Please design the adjustable mount for a small servo motor that drives a toothed belt inside a robot's forearm.

Origin: nominal motor centre.
- Motor: 1.3 kg, 60 mm square flange with corners of 4 mm radius, pilot Ø50 × 3, four plain holes for M4 on Ø70 at 45°. The flange is 8 thick. The motor hangs through a window 65 wide in the casting, with its shaft pointing out. The window runs from y=-32 to y=57, and its corners have a radius of 8.
- Casting: milled seat on the left and right of the window, in a recess 98 × 66. M4 threads at x=±38.5, y=±12.
- The pulley starts 11.5 mm above the seat.
- The belt runs roughly along x. It needs 2.5 mm of adjustment each way, and pulls with up to 270 N.

The motor must go in and out with this part already on it. Two per robot, so 600 a year.

The motor's own flange is narrower than the window, so a plate has to bridge it. A flat one is enough: laser-cut mild steel, 92 × 62 × 4 mm, zinc plated. With 2.5 mm of travel each way it sweeps 97 mm of the 98 mm recess.

The motor needs a slightly larger window for that travel. Its flange would fill 65 mm exactly, and the flange's lower corners would meet corners of 8 mm radius after just under 2 mm, about 0.5 mm short each way. The casting's designer is therefore asked to mill the window 66 wide with corners of 6 mm radius. That leaves the motor 0.5 mm at full travel, where the plate still overlaps the seat by 10.5 mm.

The centre hole is 50.3 for the pilot, which is 3 mm long and stays within the plate. The motor's M4 screws come from its own side into threads tapped in the plate. 4 mm is nearly six turns, and an M4 × 12 through the 8 mm flange ends flush.

Four slots, 4.5 wide and 9.5 long, lie over the casting's threads and let the plate slide along the belt. Friction holds the setting: four M4 at about 3 kN each give 4 × 3,000 × 0.15 = 1,800 N against 270 N. Their heads end 8 mm above the seat, 3.5 mm below the pulley's level.

The model, in build123d:

```python
"""Motor plate."""

import math
from collections import namedtuple
from build123d import *

def polar(radius, angle, centre=(0, 0)):
    return centre[0] + radius * math.cos(math.radians(angle)), centre[1] + radius * math.sin(math.radians(angle))


def ring(pcd, count, start=0, centre=(0, 0)):
    return [polar(pcd / 2, start + 360 * k / count, centre) for k in range(count)]


def grid(wide, high, centre=(0, 0)):
    return [(centre[0] + u * wide / 2, centre[1] + v * high / 2) for u, v in ((-1, -1), (1, -1), (1, 1), (-1, 1))]


CLEAR = {3: 3.4, 4: 4.5, 5: 5.5, 6: 6.6, 8: 9, 10: 11}
Servo = namedtuple("Servo", "frame pilot pilot_l pcd m flange shaft shaft_l stack brake_d brake_l cap_d cap_l")
SMALL_MOTOR = Servo(60, 50, 3, 70, 4, 8, 11, 26, 58, 0, 26, 0, 20)  # 60 frame, 200 W
MOTOR_PLATE = (92, 62, 4)
PLATE_SCREWS = (77, 24)
TAKE_UP = 2.5
CENTRE = ((0, 0),)
CUT = Mode.SUBTRACT
WAYS = {"X": Vector(1, 0, 0), "Y": Vector(0, 1, 0), "Z": Vector(0, 0, 1)}


def level(axis, height):
    """The sketch plane across an axis."""
    return {"X": Plane.YZ.offset(height), "Y": Plane.XZ.offset(-height), "Z": Plane.XY.offset(height)}[axis]


def facing(axis, height, way=1, at=(0, 0)):
    """The place on a face whose z points that way along the axis."""
    plane = level(axis, height)
    return Plane(plane.from_local_coords(at), x_dir=plane.x_dir, z_dir=WAYS[axis] * way).location


def outline(corners):
    """A sketch through corners (u, v) or (u, v, radius)."""
    with BuildSketch() as sketch:
        points = [c[:2] for c in corners]
        anticlockwise = sum(a[0] * b[1] - a[1] * b[0] for a, b in zip(points, points[1:] + points[:1])) > 0
        add(Face(Wire.make_polygon(points if anticlockwise else points[::-1])))
        for u, v, radius in (c for c in corners if len(c) > 2):
            fillet(sketch.vertices().sort_by_distance((u, v, 0))[0], radius)
    return sketch.sketch


def oblong(wide, high, radius=0, centre=(0, 0)):
    return outline([(*c, radius) if radius else c for c in grid(wide, high, centre)])


def slot(a, b, wide):
    with BuildSketch() as sketch:
        SlotCenterPoint(((a[0] + b[0]) / 2, (a[1] + b[1]) / 2), b, wide)
    return sketch.sketch


def prisms(sketch, start, end, axis, draft):
    plane = level(axis, start)
    solids = [Solid.extrude_taper(face, (0, 0, abs(end - start)), draft) if draft else Solid.extrude(face, (0, 0, abs(end - start))) for face in sketch.faces()]
    forward = (end - start) * plane.z_dir.dot(WAYS[axis]) > 0
    return [(solid if forward else solid.mirror(Plane.XY)).moved(plane.location) for solid in solids]


def slab(sketch, start, end, axis="Z", draft=0, mode=Mode.ADD):
    """Extrudes a sketch from start to end; with draft it narrows on the way."""
    add(prisms(sketch, start, end, axis, draft), mode=mode)


def turned(profile, axis="Z", at=CENTRE, mode=Mode.ADD):
    """Revolves a closed profile of (diameter, height) or (diameter, height, radius) at each place."""
    half = outline([(d / 2, *rest) for d, *rest in profile])
    solid = Solid.revolve(half.face().moved(Plane.XZ.location), 360, Axis.Z)
    add([solid.moved(facing(axis, 0, 1, place)) for place in at], mode=mode)


def disc(d, start, end, axis="Z", at=CENTRE, mode=Mode.ADD, draft=0):
    far = d - 2 * abs(end - start) * math.tan(math.radians(draft))
    turned([(0, start), (d, start), (far, end), (0, end)], axis, at, mode)


def holes(d, start, end, axis="Z", at=CENTRE):
    disc(d, start, end, axis, at, CUT)


def plate_sketch():
    """A motor plate, slotted along the belt."""
    with BuildSketch() as sketch:
        add(oblong(*MOTOR_PLATE[:2], 4))
        Circle(SMALL_MOTOR.pilot / 2 + 0.15, mode=CUT)
        for x, y in grid(*PLATE_SCREWS):
            add(slot((x - TAKE_UP, y), (x + TAKE_UP, y), CLEAR[4]), mode=CUT)
    return sketch.sketch


PLATE_MOTOR_SCREWS = ring(SMALL_MOTOR.pcd, 4, 45)

with BuildPart() as plate:
    slab(plate_sketch(), 0, MOTOR_PLATE[2])
    holes(4, 0, MOTOR_PLATE[2], at=PLATE_MOTOR_SCREWS)

result = plate.part
```
